Job: the stationary half of a 50 Hz AC magnet in a contactor. Peak flux through the coil is 0.144 mWb, and the magnet must neither hum nor stick when switched off.

Take the plane where the poles meet as datum. The moving half offers three pole faces, all 12 mm wide: one 9 high on the axis, and one on each side from 10.5 to 15.5 mm off the axis. The coil former's bore is 12.5 by 9.5 mm at its narrowest. Its flange is 20.6 high, and its rear face lies 14 mm from the datum. A soft pad presses on the core's back.

Each outer pole carries a copper ring against hum. The ring's eye is 12.3 by 2.5 mm, its sides are 1.3 wide and it is 1.5 thick. It must lie below the pole face and be locked there.

The moving half strikes the poles at every closing. 200,000 a year.

Alternating flux would drive eddy currents through solid iron, so the core is a stack of 24 stamped sheets, 0.5 mm thick, interlocked. The pole faces are ground after stacking, so that they meet flat.

It is an E, 31 high and 19 deep. The centre leg is 9 by 12, which gives 0.144 mWb / 108 mm² = 1.33 T. Outer legs and back are 5 thick for half that flux, 1.2 T. The 21 mm between the outer legs clears the flange by 0.2 a side. The centre leg ends 0.1 mm short, so a gap remains when the outer poles touch and leftover magnetism can't hold the magnet shut.

Each ring lies in a slot 1.5 wide and 1.8 deep, which puts it 0.3 below the pole face. A groove 0.4 deep in the leg's outer side takes its locking lug. Beside slot and groove only 3.1 mm of iron is left, about 1.9 T; I accept that over a 0.8 mm neck.

CAD program (CadQuery, mm):

```python
"""Fixed core."""

import cadquery as cq

BOTH = (1, -1)
PLAY = 0.2
STACK, CORE_Z, CENTRE_LEG, LEG, REMANENCE_GAP = 12, 15.5, 9, 5, 0.1
TRACK = 55
POLE_X = 41
SHADED = 2.4
RING_T = 1.5
RING_W = 1.3
RING_SINK = 0.3
RING_LUG = 0.4
CORE_BACK = TRACK + LEG


def symmetric(points):
    """Half an outline, completed about its first axis."""
    return points + [(a, -b) for a, b in reversed(points)]


def e_core(height, centre_gap):
    """An E with its back at x = 0 and its pole faces at x = height."""
    window = CORE_Z - LEG
    outline = symmetric([(0, CORE_Z), (height, CORE_Z), (height, window), (LEG, window), (LEG, CENTRE_LEG / 2),
                         (height - centre_gap, CENTRE_LEG / 2)])
    return cq.Workplane("XZ").polyline(outline).close().extrude(STACK / 2, both=True)


height = CORE_BACK - POLE_X

# The shading ring's slot, and the groove that it is staked into
slot_z, seat = CORE_Z - SHADED - (RING_W + PLAY) / 2, height - RING_T - RING_SINK
slots = (
    cq.Workplane("XZ")
    .pushPoints([(height, s * slot_z) for s in BOTH])
    .rect(2 * (height - seat), RING_W + PLAY)
    .extrude(STACK / 2, both=True)
)
grooves = (
    cq.Workplane("XZ")
    .pushPoints([(seat + RING_T / 2, s * CORE_Z) for s in BOTH])
    .rect(2 * RING_LUG, 2 * RING_LUG)
    .extrude(STACK / 2, both=True)
)

result = e_core(height, REMANENCE_GAP).cut(slots).cut(grooves)
```
